This is the left half of the long bar of a doorway pull-up frame. Measure from the middle of the whole bar.

- The right half butts against it 25 mm to the right. A spigot reaches 50 mm into this half from there and will be turned to suit its bore.
- An arm, a 25 mm tube, crosses on top 192.5 mm to the left, held by one upright M8 bolt.
- Foam grips and an end pad made for 25 mm tube slide on. The pad must cover a door trim that ends up to 440 mm out.
- No piece may pack longer than 550 mm, including a 15 mm end cap.

Worst load: 760 N across the wall, 405 mm out, resisted at the arm. With a wide grip it is 520 N there, together with 540 N down, 322 mm out. Nothing may yield across the section at 1.5 times these. Indoor use, sweaty hands. 100,000 a year.

Bending at the arm settles the wall. 760 N × 0.2125 m is 161 N·m. A 25 × 2 tube has a section modulus of 754 mm³ across the bolt hole, so it sees 214 MPa. In S355 that is 0.6 of yield, or 1.65 times the load. A 1.5 mm wall would reach 277 MPa with the wide grip and yield at 1.28 times.

The tube runs from 445 mm left to 25 mm right, 470 mm in all, or 485 mm with its cap. It is sawn from stock, drilled and powder coated, with the inner end reamed for the spigot.

The 8.5 mm hole goes straight down through both walls. For the push across the wall it lies on the neutral axis, where it costs little. With the wide grip it costs more: 70 N·m down and 110 N·m across make about 223 MPa, 1.6 times. Its rim is the weak spot and needs a fatigue test.

CAD program (FreeCAD, mm):

```python
"""Socket half."""

import FreeCAD as App
import Part
from FreeCAD import Vector

TUBE_D = 25
BAR_WALL = 2
BAR_BORE = TUBE_D - 2 * BAR_WALL
HOLE = 8.5  # clearance for M8
BAR_END = 445
SEAM_X = 25
ARM_X = 385 / 2
TUBE_R = TUBE_D / 2
start = -BAR_END
end = SEAM_X
bolt_x = -ARM_X

outer = Part.makeCylinder(TUBE_R, end - start)
bore = Part.makeCylinder(BAR_BORE / 2, end - start)
half = outer.cut(bore)
# lay the tube along X, with its seam line on the +Y side, clear of the bolt hole
half.Placement = App.Placement(
    Vector(start, 0, 0), App.Rotation(Vector(1, 1, 1), 120)
)
bolt_hole = Part.makeCylinder(HOLE / 2, 2 * TUBE_D, Vector(bolt_x, 0, -TUBE_D))

result = half.cut(bolt_hole)
Part.show(result)
```
